Background: this is the vehicle-side half of a 280 mm mecanum wheel, 176 mm wide and parted at mid-width. The belt pulley is bolted against it. Sizes in mm from the wheel's axis and mid-plane.

Requirements:
- Hold the inboard ends of nine 10 mm roller pins, 40° apart. Each crosses the mid-plane 114 from the axis, at 45° to it; seen from outside the vehicle, the inboard end leans counterclockwise.
- Along each pin, leave 74.6 from its middle for roller and washer. The pin ends at 82, where a nut and washer follow. Rollers are 52 across.
- Fit a hub with a Ø74 flange, 4 deep on this side, and a Ø36 body to 30; beyond it the axle is Ø26.
- The pulley's end face, Ø82, bears at 88. Six M6 screws on a 60 circle, one in line with a roller's middle, pass from it to the other half, tightened to 1.4 Nm.
- Carry 20 Nm from the pulley and, on an uneven floor, 1,100 N at one pin.
- Ten are needed yearly.

Torque enters through the pulley's face, so the boss keeps its full 82 mm diameter from the mid-plane to that face and the pulley rests on all of it. At 1.4 Nm each M6 screw pulls with about 1.2 kN. Six give 7 kN, which spreads to about 1.5 MPa over the pulley's face, low enough to limit creep in PETG. With a friction of 0.2 at 30 mm radius, the joint holds about 42 Nm against the 20 asked.

Round the boss, six 10 mm spokes carry a drum and a 40 mm wide rim. Slanted pockets in the rim clear the rollers and leave lugs 7.4 mm thick. One takes 1,100 N at 15 MPa.

The half is printed standing on its pulley-side face. No face overhangs by more than 45 degrees, so it needs no support. The screws pass through plain 6.6 mm holes.

CAD program (CadQuery, mm):

```python
"""Inner half A."""

import cadquery as cq

PRINT_PLAY = 0.4
PUSH_PLAY = 0.2
CLEARANCE = {3: 3.4, 4: 4.5, 5: 5.5, 6: 6.6, 12: 13}
WHEEL_W, RIM_R, LUG_R, RIM_W, RIM_EDGE = 176, 132, 135, 40, 3
FACE = WHEEL_W / 2
MOUTH_R, THROAT_R, MOUTH_DEPTH, DRUM_R, DRUM_BLEND = 97, 73, 35, 85, 15
SPOKES, SPOKE_T, SPOKE_EDGE = 6, 10, 2.5
BOLT_BOSS_R = 41
WHEEL_BOLT_R = 30
ROLLERS, ROLLER_ANGLE, ROLLER_CIRCLE_R, ROLLER_L = 9, 45, 114, 146
POCKET_R, BOLT_SEAT, BOLT_POCKET_D = 25, 82, 18
LAYER_STEP = 0.06  # by which the layers stand proud of the lugs' slanted faces
END_PLAY = 0.5
THRUST_T = 1
PIN_HOLE = 10.1
LUG_GAP = ROLLER_L + 2 * (END_PLAY + THRUST_T + LAYER_STEP)
AXLE_D = 26
HUB_D, HUB_L, HUB_FLANGE_D, HUB_FLANGE_T = 36, 60, 74, 8


def turned(points):
    """A profile of radii and heights, revolved about the axle."""
    return cq.Workplane("XZ").polyline(points).close().revolve(360, (0, 0), (0, 1))


def pocket(d, z0, z1):
    """A round-bottomed pocket from z0 to z1, open towards +x."""
    return (
        cq.Workplane("XY", origin=(0, 0, z0))
        .moveTo(0, d / 2)
        .threePointArc((-d / 2, 0), (0, -d / 2))
        .lineTo(d, -d / 2)
        .lineTo(d, d / 2)
        .close()
        .extrude(z1 - z0)
    )


def roller_place(k):
    """Roller k in its wheel: z along the roller, x away from the axle."""
    return (
        cq.Location((0, 0, 0), (0, 0, 1), k * 360 / ROLLERS)
        * cq.Location((ROLLER_CIRCLE_R, 0, 0))
        * cq.Location((0, 0, 0), (1, 0, 0), ROLLER_ANGLE)
    )


rim = [
    (THROAT_R, 0),
    (THROAT_R, MOUTH_DEPTH - FACE),
    (MOUTH_R, -FACE),
    (RIM_R - RIM_EDGE, -FACE),
    (RIM_R, RIM_EDGE - FACE),
    (LUG_R, RIM_W - FACE),
    (DRUM_R + DRUM_BLEND, RIM_W - FACE),
    (DRUM_R, RIM_W + DRUM_BLEND - FACE),
    (DRUM_R, 0),
]
spoke = [
    (SPOKE_T / 2, 0),
    (SPOKE_T / 2, SPOKE_EDGE - FACE),
    (SPOKE_T / 2 - SPOKE_EDGE, -FACE),
    (SPOKE_EDGE - SPOKE_T / 2, -FACE),
    (-SPOKE_T / 2, SPOKE_EDGE - FACE),
    (-SPOKE_T / 2, 0),
]

spoke_blade = (
    cq.Workplane("YZ", origin=(HUB_D / 2, 0, 0))
    .polyline(spoke)
    .close()
    .extrude(MOUTH_R - HUB_D / 2)
    .intersect(turned([(0, 0), *rim[:3], (0, -FACE)]))
)

boss = cq.Workplane("XY").circle(BOLT_BOSS_R).extrude(-FACE)
p = turned(rim).union(boss)
for k in range(SPOKES):
    p = p.union(spoke_blade.rotate((0, 0, 0), (0, 0, 1), k * 360 / SPOKES))

roller_cut = (
    pocket(2 * POCKET_R, -LUG_GAP / 2, LUG_GAP / 2)
    .union(pocket(BOLT_POCKET_D, -RIM_R, -BOLT_SEAT))
    .union(cq.Workplane("XY").circle(PIN_HOLE / 2).extrude(BOLT_SEAT, both=True))
)
for k in range(ROLLERS):
    p = p.cut(cq.Workplane(obj=roller_cut.val().moved(roller_place(k))))

result = (
    p.copyWorkplane(cq.Workplane("XY"))
    .pushPoints([(0, 0)])
    .hole(AXLE_D + PRINT_PLAY)
    .pushPoints([(0, 0)])
    .hole(HUB_FLANGE_D + PRINT_PLAY, HUB_FLANGE_T / 2)
    .copyWorkplane(cq.Workplane("XY", origin=(0, 0, -HUB_FLANGE_T / 2)))
    .pushPoints([(0, 0)])
    .cskHole(HUB_D + PUSH_PLAY, HUB_D + 2, 90, (HUB_L - HUB_FLANGE_T) / 2 + 2)
    .polarArray(WHEEL_BOLT_R, 0, 360, SPOKES)
    .hole(CLEARANCE[6])
)
```
